As a drone sprays, 2.4 litres of air a minute must enter its tank through the filler cap, and no liquid may get out. A bought duckbill valve does this; its body is 4.2 mm across and 7 mm long, with lips that stick out 4 mm below. Design the part that holds the valve in the cap's central hole, 8 mm across in a 2.5 mm roof. It should pull out by hand for rinsing and can't be allowed to get lost in a field. A pin 4.4 mm across and 3 mm high stands on the cap, 32 mm from the hole. Sun and crop chemicals reach it; 1,000 a year.

The part has to snap into a hole, grip a valve and stay tied to the cap. Silicone is soft enough to do all three in one pressed piece, and it stands sun.

The neck is 8.6 mm for the 8 mm hole, so it seals by squeeze. Below the roof it swells to 9.8 mm to hold, then tapers to 7.4 mm to find the hole again. A knob 14 mm across and 6 mm high gives fingers a grip.

The valve sits in a pocket from below, 3.9 mm wide and 7 mm deep, so its 4.2 mm body is held by stretch. A narrow passage goes on up through the knob; at its tightest it is about 1.8 mm, enough for 2.4 l/min.

A strap 6 mm wide and 1.5 mm thick runs to an eye with a 4 mm hole, which stretches over the pin. On a plain pin that isn't enough to keep the plug with its cap: only the eye's 10% stretch grips, with about 2 N, and a tug on the strap lifts it off. So once the eye is on, the pin's end is melted down into a head 7 mm across, and the hole would have to stretch by 75% to slip off. The pin is polypropylene, like its cap, and stands 1.5 mm above the eye, enough for a head 0.6 mm thick. It melts at about 165 °C, which the silicone under it bears. The model shows only the plug, not the pin.

CAD program (build123d, mm):

```python
"""Vent plug. About the cap's top: a breather on a tether."""

import math
from build123d import *

def tan(angle):
    return math.tan(math.radians(angle))


CAP_TOP_T = 2.5
VENT_D = 8
TETHER_L = 32
BREATHER_D, BREATHER_L = 4.2, 7
Z = Vector(0, 0, 1)
CUT = Mode.SUBTRACT


def facing(at, way):
    """The plane at a point whose normal is way."""
    return Plane(origin=at, z_dir=way)


def outline(points, radius=0, inset=0):
    """A polygon with rounded corners, set in by inset."""
    with BuildSketch() as flat:
        clockwise = sum(a[0] * b[1] - a[1] * b[0] for a, b in zip(points, [*points[1:], points[0]])) < 0
        Polygon(*(points[::-1] if clockwise else points), align=None)
        if radius:
            fillet(flat.vertices(), radius)
        if inset:
            offset(amount=-inset, kind=Kind.INTERSECTION)
    return flat.sketch


def turned(points, plane=Plane.XY, mode=Mode.ADD, radius=0):
    """Revolves (radius, height) corners about the plane's normal."""
    with BuildSketch(Plane(plane.origin, x_dir=plane.x_dir, z_dir=-plane.y_dir)) as section:
        add(outline(points))
        if radius:
            fillet([v for v in section.vertices() if v.X > 0.01], radius)
    revolve(section.sketch, Axis(plane.origin, plane.z_dir), mode=mode)


def post(at, way, length, d, lean=0, mode=Mode.ADD):
    """A round boss from at along way; its side leans in by that angle."""
    turned([(0, 0), (d / 2, 0), (d / 2 - length * tan(lean), length), (0, length)], facing(at, way), mode)


def hole(at, way, length, d, lean=0):
    post(at, way, length, d, lean, CUT)


with BuildPart() as plug:
    with BuildSketch():
        Circle(11)
        Rectangle(TETHER_L, 6, align=(Align.MIN, Align.CENTER))
        with Locations((TETHER_L, 0)):
            Circle(8)
            Circle(2, mode=CUT)  # once this is on the cap's pin, the pin's end is melted into a 7 mm head
    extrude(amount=1.5)
    turned([(0, -5), (VENT_D / 2 - 0.3, -5), (VENT_D / 2 + 0.9, -CAP_TOP_T), (VENT_D / 2 + 0.3, -CAP_TOP_T), (VENT_D / 2 + 0.3, 0), (7, 0), (6.5, 5), (5, 6), (0, 6)])
    hole(-Z * 5, Z, 11, 2.6, 2)
    hole(-Z * 5, Z, BREATHER_L, BREATHER_D - 0.3)

result = plug.part
```
